- Job: carries one motor of a four-rotor aircraft out from the body.
- Datum: the motor's axis on the rear left corner, x outward, y aft, in mm.
- Body end: two M2 screws, at (-44.2, -34.5) and (-49.5, 0), clamp it between flat plates above and below.
- Motor end: three M2 screws from below on a 9 circle, at -7, 83 and 173 degrees. Motors with a 12 circle should fit too. The shaft's end and a 4 mm clip stand 1.6 below the motor's face.
- A soft bumper cups the motor pad and ends 9 from the axis along the strut. Its 1.5 sole lies between the arm and the heads of the motor screws.
- The motor's bell is 21 across and must not be the first thing to hit a wall at the outer corner.
- An 89 propeller blows down on the arm.
- Load: 80 N upward at the motor in a hard landing, without lasting bend.
- The other corners are mirror images of this one. 8,000 a year in all.

Left and right corners are mirrored, so I make the arm a flat plate with plain through holes: turned over, one piece fits all four corners.

It is routed from 4 mm 7075-T6 sheet. A 6 mm strut runs from the motor to the body screw at (-44.2, -34.5), and a 4.5 mm leg forks off 28.5 mm from the motor to the other. Narrow legs cover little of the propeller's stream. The lone strut sees 80 x 28.5 / (6 x 4² / 6) = 142 MPa, well under the 500 MPa or so at which the alloy yields. The corner where the leg leaves the strut, on the motor's side, has a 6 mm radius.

The motor holes are 2.2 mm slots that reach from the 9 to the 12 mm circle. A 5 mm hole clears the shaft's clip. Two horns reach 17.3 mm from the axis, at -7 and 83 degrees. A flat wall across the outer corner touches both tips before it reaches the bell's 10.5 mm radius.

CAD program (FreeCAD, mm):

```python
"""Arm of the rear left corner. The origin is the middle of the body, at the arm's underside; the motor's axis stands at (MOTOR_X, MOTOR_Y)."""

import math

import FreeCAD as App
import Part
from FreeCAD import Vector

M2_CLEAR = 2.2
ARM_T = 4
MOTOR_X, MOTOR_Y = 65.5, 47.5
MID_X, MID_Y = 21.3, 13  # the body screw at the end of the strut
END_X, END_Y = 16, MOTOR_Y  # the body screw at the end of the leg
WINDOW_R = 0.8
ARM_ANGLE = math.degrees(math.atan2(MOTOR_Y - MID_Y, MOTOR_X - MID_X))
STRUT_W, FORK_W, FORK_AT, CROTCH_R = 6, 4.5, 28.5, 6  # FORK_AT: from the motor along the diagonal strut
ROOT_X, ROOT_R, EYE_R = 13.3, 1.5, 3
PAD_ANGLE = ARM_ANGLE - 45  # the horns and the motor screws stand at 45 degrees to the strut
PAD = [(2.5, -5, 6), (17.3, -2.3, 1.8), (17.3, 2.3, 1.8), (4.4, 4.4, 1.6), (2.3, 17.3, 1.8), (-2.3, 17.3, 1.8), (-4.4, 4.4, 1.6), (-9.5, 3, 1.8), (-9.5, -1, 1.8)]  # corners and radii
NECK_AT, NECK_R = (8.4, 7.4), 1.6  # where the pad meets the two edges of the strut
MOTOR_PCD, WIDE_PCD = 9, 12  # standard M2 motor patterns
SHAFT_RELIEF = 5  # for the shaft's end and its clip
BUMPER_MOUTH = 9

UP = Vector(0, 0, ARM_T)


def polar(radius, angle):
    return Vector(radius * math.cos(math.radians(angle)), radius * math.sin(math.radians(angle)), 0)


def on_strut(along, aside=0.0):
    """A point of the rear left arm, from its motor toward the body; aside is positive toward the fork."""
    return Vector(MOTOR_X, MOTOR_Y, 0) - polar(along, ARM_ANGLE) + polar(aside, ARM_ANGLE + 90)


def rounded(corners):
    """A polygon with rounded corners; the third number in a corner is its radius."""
    points = [Vector(x, y, 0) for x, y, radius in corners]
    edges, ends = [], []
    for i, (x, y, radius) in enumerate(corners):
        corner = points[i]
        back = (points[i - 1] - corner).normalize()
        ahead = (points[(i + 1) % len(points)] - corner).normalize()
        half = back.getAngle(ahead) / 2
        start = corner + back * (radius / math.tan(half))
        end = corner + ahead * (radius / math.tan(half))
        if radius:
            middle = corner + (back + ahead).normalize() * (radius / math.sin(half) - radius)
            edges.append(Part.Arc(start, middle, end).toShape())
        ends.append((start, end))
    for i in range(len(ends)):
        edges.append(Part.LineSegment(ends[i - 1][1], ends[i][0]).toShape())
    return Part.Face(Part.Wire(Part.sortEdges(edges)[0]))


PAD_PLACE = App.Placement(Vector(MOTOR_X, MOTOR_Y, 0), App.Rotation(Vector(0, 0, 1), PAD_ANGLE))
MOTOR_SCREW_ANGLES = (0, 90, 180)


def pad_outline():
    """The motor pad with a stub of its strut, about the motor; x lies along the side horn."""
    edge = lambda along, side: tuple(polar(along, 225) + polar(side * STRUT_W / 2, 135))[:2]
    return rounded([*PAD, (*edge(NECK_AT[0], 1), NECK_R), (*edge(2 * BUMPER_MOUTH, 1), 0), (*edge(2 * BUMPER_MOUTH, -1), 0), (*edge(NECK_AT[1], -1), NECK_R)])


def motor_slot():
    """A slot for the motor screws of both patterns, on the x axis."""
    r, inner, outer = M2_CLEAR / 2, MOTOR_PCD / 2, WIDE_PCD / 2
    edges = [
        Part.Arc(Vector(inner, r, 0), Vector(inner - r, 0, 0), Vector(inner, -r, 0)),
        Part.LineSegment(Vector(inner, -r, 0), Vector(outer, -r, 0)),
        Part.Arc(Vector(outer, -r, 0), Vector(outer + r, 0, 0), Vector(outer, r, 0)),
        Part.LineSegment(Vector(outer, r, 0), Vector(inner, r, 0)),
    ]
    return Part.Face(Part.Wire([e.toShape() for e in edges])).extrude(UP)


fork, eye = on_strut(FORK_AT), Vector(END_X, END_Y, 0)
leg = (eye - fork).normalize()
across = Vector(-leg.y, leg.x, 0) * (FORK_W / 2)
root = [on_strut((MOTOR_X - ROOT_X - side * math.sin(math.radians(ARM_ANGLE))) / math.cos(math.radians(ARM_ANGLE)), side) for side in (STRUT_W / 2, -STRUT_W / 2)]
neck = [on_strut(2 * BUMPER_MOUTH, side) for side in (-STRUT_W / 2, STRUT_W / 2)]

strut = rounded([*((p.x, p.y, ROOT_R) for p in root), *((p.x, p.y, 0) for p in neck)]).extrude(UP)
fork_leg = rounded([(p.x, p.y, 0) for p in (fork + across, fork - across, eye - across, eye + across)]).extrude(UP)
pad = pad_outline().extrude(UP).transformed(PAD_PLACE.toMatrix())
arm = strut.multiFuse([fork_leg, Part.makeCylinder(EYE_R, ARM_T, eye), pad]).removeSplitter()

for near, radius in ((on_strut(FORK_AT - 1, STRUT_W / 2), CROTCH_R), (on_strut(FORK_AT + 4, STRUT_W / 2), WINDOW_R)):
    corner = min(arm.Edges, key=lambda e: e.CenterOfMass.distanceToPoint(near + UP * 0.5))
    arm = arm.makeFillet(radius, [corner])

holes = [Part.makeCylinder(M2_CLEAR / 2, ARM_T, p) for p in (Vector(MID_X, MID_Y, 0), eye)]
holes.append(Part.makeCylinder(SHAFT_RELIEF / 2, ARM_T, Vector(MOTOR_X, MOTOR_Y, 0)))
for angle in MOTOR_SCREW_ANGLES:
    slot = motor_slot().rotated(Vector(0, 0, 0), Vector(0, 0, 1), angle)
    holes.append(slot.transformed(PAD_PLACE.toMatrix()))

result = arm.cut(holes)
Part.show(result)
```
